A toy drone's camera tilts by hand from level to 93° down, and this part closes its housing from behind. The datum is the tilt axis. The housing's front half is 19.6 wide and 14.8 mm high with 2.8 mm corners. It joins in the plane through the axis, with half-round notches for a 4.8 mm axle and pilots for 1.4 x 4 tapping screws 6 mm to each side. Two pivots drive the camera through 2.2 mm square ends, 2.6 long, whose shoulders lie 11.4 mm from the middle; they are glued in and pass on 8 mN·m of friction. The supporting cheeks start at 11.5 mm. The hull's front wall stands 7.4 mm behind the axis at 1.5 mm above it. The camera's flexible strip needs a way 6.6 mm wide, leaves rearward into the hull 2.3 mm above the axis and must not be dragged. One per craft, 300,000 a year.

The hull wall decides the shape. A box 14.8 mm high would swing its corners beyond 7.4 mm and strike the hull. A half barrel of 7.4 mm radius keeps the same outline at every angle and reaches only 7.25 mm at the height of the nearest edge.

It is an ABS moulding with 1.1 mm walls. Two axle stubs of 4.8 mm reach out to 11.4 mm, 0.1 mm short of the cheeks. Each has a square socket of 2.25 mm, 2.7 deep, which turns with the pivot and leaves a thin film for glue. The sockets point sideways, so the mould needs a slide on each side. Ribs carry the stubs back into the shell.

The strip's slot runs from 3.2 mm above the axis down to the open joint. The strip can be laid in at assembly, and where it leaves it stands still while the camera turns around it. Its inner end turns with the camera, so it needs a slack fold inside the barrel. The slot's draft would narrow it from 6.6 mm at the joint to 6.45 mm at the back of the barrel, 0.15 mm less than the strip needs. The slot is therefore 6.85 mm wide at the joint, which leaves 6.7 mm at the back and a wall of 0.94 mm beside the screws' wells. Two wells sink the screw heads.

CAD program (FreeCAD, mm):

```python
"""Camera back. The tilt axis is x, with y up and z the way that the camera looks; the housing's joint lies at z = 0."""

import math
import FreeCAD as App
import Part
from FreeCAD import Vector

WALL = 0.9
RIB = 1.0
DRAFT = 1.0
PLAY = 0.1
GLUE_GAP = 0.05
SMALL_CLEAR = 1.6
SMALL_WELL = 3.2
STRIP_W = 6.85  # at the joint; the draft leaves 6.7 at the back of the barrel, and the strip needs 6.6
CAMERA_W = 19.6
CAMERA_H = 14.8
CAMERA_R = 2.8
CAMERA_WALL = 1.1
AXLE_D, AXLE_X, SQUARE, SQUARE_L = 4.8, (7.8, 11.4), 2.2, 2.6
CAMERA_SCREW_X = 6
STRIP_SLOT = 3.2
ACROSS = App.Placement(Vector(0, 0, 0), App.Rotation(Vector(1, 1, 1), 120))  # sketches in y and z, heights along x


def tan(degrees):
    return math.tan(math.radians(degrees))


def rectangle(x0, y0, x1, y1, z, r=0, inset=0):
    """The outline of a rectangle with rounded corners, at height z and moved in by inset."""
    (x0, x1), (y0, y1) = sorted((x0, x1)), sorted((y0, y1))
    x0, y0, x1, y1 = x0 + inset, y0 + inset, x1 - inset, y1 - inset
    if not r:
        return Part.makePolygon([Vector(x0, y0, z), Vector(x1, y0, z), Vector(x1, y1, z), Vector(x0, y1, z), Vector(x0, y0, z)])
    r -= inset
    centres = [(x1 - r, y1 - r), (x0 + r, y1 - r), (x0 + r, y0 + r), (x1 - r, y0 + r)]
    bends = [Part.makeCircle(r, Vector(x, y, z), Vector(0, 0, 1), 90 * k, 90 * k + 90) for k, (x, y) in enumerate(centres)]
    edges = []
    for bend, following in zip(bends, bends[1:] + bends[:1]):
        edges += [bend, Part.makeLine(bend.Vertexes[-1].Point, following.Vertexes[0].Point)]
    return Part.Wire(edges)


def prism(corners, z0, z1, draft=DRAFT, r=0):
    """A rectangle drawn from z0 to z1, narrowing on the way by its draft."""
    inset = abs(z1 - z0) * tan(draft)
    return Part.makeLoft([rectangle(*corners, z0, r), rectangle(*corners, z1, r, inset)], True, True)


def rib(corners, root, tip):
    """A rib whose outline is given at its tip; it grows toward its root."""
    return prism(corners, tip, root, -0.6)


def boss(x, d, root, tip):
    """A round boss of diameter d at its tip, growing toward its root."""
    height = tip - root
    return Part.makeCone(d / 2 + height * tan(DRAFT), d / 2, height, Vector(x, 0, root))


def well(x, d, clear, mouth, face):
    """The well for a screw's head, ending one wall short of the face that it clamps, and the hole through that wall."""
    depth = face - WALL - mouth
    head = Part.makeCone(d / 2 + depth * tan(DRAFT), d / 2, depth, Vector(x, 0, mouth))
    hole = Part.makeCylinder(clear / 2, face + PLAY - mouth, Vector(x, 0, mouth))
    return head, hole


def camera_barrel(wall=0):
    """The back of the camera is a half barrel about the tilt axis."""
    half, r = CAMERA_W / 2 - wall, CAMERA_H / 2 - wall
    barrel = Part.makeCylinder(r, 2 * half, Vector(-half, 0, 0), Vector(1, 0, 0))
    barrel = barrel.makeFillet(CAMERA_R - wall, [e for e in barrel.Edges if isinstance(e.Curve, Part.Circle)])
    return barrel.common(prism((-half + 0.01, -CAMERA_H, half - 0.01, CAMERA_H), 0, -CAMERA_H))


def axle(side):
    low = min(side * AXLE_X[0], side * AXLE_X[1])
    pin = Part.makeCylinder(AXLE_D / 2, AXLE_X[1] - AXLE_X[0], Vector(0, 0, low))
    return pin.transformed(ACROSS.toMatrix())


def square_socket(side):
    half = (SQUARE + GLUE_GAP) / 2
    section = Part.Face(rectangle(-half, -half, half, half, side * AXLE_X[1], 0.4))
    socket = section.extrude(Vector(0, 0, -side * (SQUARE_L + PLAY)))
    return socket.transformed(ACROSS.toMatrix())


def strip_slot():
    """Open down to the joint, so that the strip is laid in and stands still where it leaves while the camera tilts."""
    return prism((-STRIP_W / 2, -CAMERA_H, STRIP_W / 2, STRIP_SLOT), 0, -CAMERA_H / 2 - 1, 0.6, 0.5)


cavity = camera_barrel(CAMERA_WALL)
for side in (1, -1):
    cavity = cavity.cut(boss(side * CAMERA_SCREW_X, SMALL_WELL + 2 * RIB, -CAMERA_H, 0))
    cavity = cavity.cut(rib((side * CAMERA_SCREW_X, -AXLE_D / 2, side * CAMERA_W, AXLE_D / 2), -CAMERA_H, 0))

back = camera_barrel().cut(cavity)
for side in (1, -1):
    back = back.fuse(axle(side)).removeSplitter()
    back = back.cut(square_socket(side))
    for tool in well(side * CAMERA_SCREW_X, SMALL_WELL, SMALL_CLEAR, -CAMERA_H / 2 - 1, 0):
        back = back.cut(tool)
back = back.cut(strip_slot())

result = back.removeSplitter()
Part.show(result)
```
